The top of our clear turntable holds ten 50 mm jars, 3 kg in all, for months. Datum: the plane of the ball centres, on the axis.

- It rides on six 5 mm balls at r 88. One may press with 145 N when someone leans on the rim.
- The stand's deck is at −1.7, out to r 103. Walls on it reach +0.6 at r 79.3 to 80.8 and r 95.2 to 96.7. Between them a ring reaches +1.0.
- A 6 mm pivot pin passes through the centre. The underside of its 12.5 mm head rests on the tray at +5.8 and may hold it down with 25 N.

Limits: 260 mm across, 250 g, jars no higher than +11, wall 20 to 30 mm above the floor. It must be transparent, food safe and washable at 50 °C. Small spills shouldn't reach the pin's hole, nor crumbs the balls. Hands push and lift it by the rim. Yearly need: 200,000.

Sag decides the floor. With 29.4 N spread inside the ball circle, a 3 mm copolyester floor sags about 1 mm, and perhaps twice that after months. A 2 mm floor sags 3.4 times as much; a 4 mm one adds 48 g to about 220 g and breaks the limit.

So it is a 3 mm injection moulding, 230 mm across, with a 25 mm wall flared 3.5° to leave the tool. It is gated at the centre, which avoids weld lines; a drill then removes the gate and sizes the bore to 6.3 mm.

Underneath, a 0.5 mm groove guides the balls; leaning may dent it, which needs a test. The pivot boss ends 2.5 mm above the deck, clear of the sag. Rings at r 77 and r 99 hang outside the stand's walls against crumbs, and a skirt covers the gap.

On top, a seat 0.8 mm high carries the pin's head and keeps small spills from the bore. Ribs and two beads, 0.4 mm high, lift jars out of drips.

The model, in OpenSCAD:

```openscad
// Tray. Height 0 is the underside of its floor, 2 mm above the plane of the ball centres.

$fn = 96;
REVOLVE_FN = 240;  // facets around the axis

BALL_D = 5;
TRACK_R = 88;
GROOVE_R = 0.6 * BALL_D;  // section of the race
TRAY_GROOVE = 0.5;
DRAFT = 1;  // of all ribs
ROOT_R = 0.7;
TRAY_R = 115;
TRAY_H = 28;
TRAY_T = 3;
FLARE = 3.5;
CORNER_R = 1.5;
RIBS = 9;
RIB_PITCH = 7.8;
RIB_R = 1;
RIB_H = 0.4;
BEAD_OFFSET = 10;  // two broad beads, as high as the ribs, edge the smooth band over the balls
BEAD_W = 5;
GUARD_OFFSET = 11;  // a ring on each side of the channel hinders crumbs, its section
GUARD_T = 1.5;
GUARD_H = 2.2;
SKIRT_R = 111.2;
SKIRT_T = 1.8;
SKIRT_H = 3.5;
BOSS_D = 10.5;
BOSS_H = 1.2;  // it stays clear of the deck when the loaded floor sags and creeps
SEAT_D = 11.5;
SEAT_H = 0.8;  // keeps small spills from the bore
SHANK_D = 6;
PIVOT_D = SHANK_D + 0.3;  // bore for the pivot pin
RIM_Z = TRAY_H - TRAY_T / 2;  // the widest line of the rounded rim

lean = tan(FLARE);
bore_r = PIVOT_D / 2;
rim_r = TRAY_R - TRAY_T / 2;
across_x = TRAY_T / 2 * cos(FLARE);
across_y = -TRAY_T / 2 * sin(FLARE);
outer = [rim_r + across_x, RIM_Z + across_y];
inner = [rim_r - across_x, RIM_Z - across_y];
heel = [outer.x - outer.y * lean, 0];
corner = [inner.x - (inner.y - TRAY_T) * lean, TRAY_T];

// Points of an arc between two angles, ends included
function arc(centre, r, from, to) =
    let (steps = ceil(abs(to - from) * $fn / 360))
    [for (i = [0 : steps])
        let (a = from + (to - from) * i / steps)
        centre + r * [cos(a), sin(a)]];

// Centre of the fillet between the floor and the flared wall that meet at p
function bend_centre(p) = p + CORNER_R * [lean - 1 / cos(FLARE), 1];

// Drafted rib with a rounded tip that hangs from the floor at x
module rib(x, thick, height) {
    tip = thick / 2 - height * tan(DRAFT);
    round_r = thick / 4;
    offset(r = round_r) offset(delta = -round_r)
        polygon([
            [x - tip, -height], [x + tip, -height],
            [x + thick / 2, 0], [x + thick / 2, TRAY_T / 2],
            [x - thick / 2, TRAY_T / 2], [x - thick / 2, 0]
        ]);
}

// Round ridge on the floor at x, with a flat of half width flat
module ridge(x, flat) {
    depth = RIB_R - RIB_H;  // of the round's centre below the floor
    hull()
        for (side = [1, -1])
            translate([x + side * flat, TRAY_T - depth]) circle(RIB_R);
}

// Floor, and flared wall with a round rim
module shell() {
    polygon(concat(
        [[bore_r, 0]],
        arc(bend_centre(heel), CORNER_R, -90, -FLARE),
        arc([rim_r, RIM_Z], TRAY_T / 2, -FLARE, 180 - FLARE),
        arc(bend_centre(corner), CORNER_R, -FLARE, -90),
        [[bore_r, TRAY_T]]
    ));
}

// Pivot boss, and the seat under the pin's head
module boss() {
    polygon([
        [bore_r, -BOSS_H], [BOSS_D / 2 - BOSS_H * tan(DRAFT), -BOSS_H], [BOSS_D / 2, 0],
        [SEAT_D / 2, TRAY_T], [BOSS_D / 2, TRAY_T + SEAT_H], [bore_r, TRAY_T + SEAT_H]
    ]);
}

module section() {
    difference() {
        // Filleted roots
        offset(r = -ROOT_R) offset(delta = ROOT_R) {
            shell();

            // Concentric ribs and beads on the floor
            for (side = [1, -1])
                ridge(TRACK_R + side * BEAD_OFFSET, BEAD_W / 2 - RIB_R);
            for (i = [1 : RIBS])
                ridge(RIB_PITCH * i, 0);

            boss();

            // Crumb guards and skirt
            for (side = [-1, 1])
                rib(TRACK_R + side * GUARD_OFFSET, GUARD_T, GUARD_H);
            rib(SKIRT_R - SKIRT_T / 2, SKIRT_T, SKIRT_H);
        }

        // Upper race
        translate([TRACK_R, TRAY_GROOVE - GROOVE_R]) circle(GROOVE_R);
    }
}

rotate_extrude($fn = REVOLVE_FN, convexity = 10) section();
```
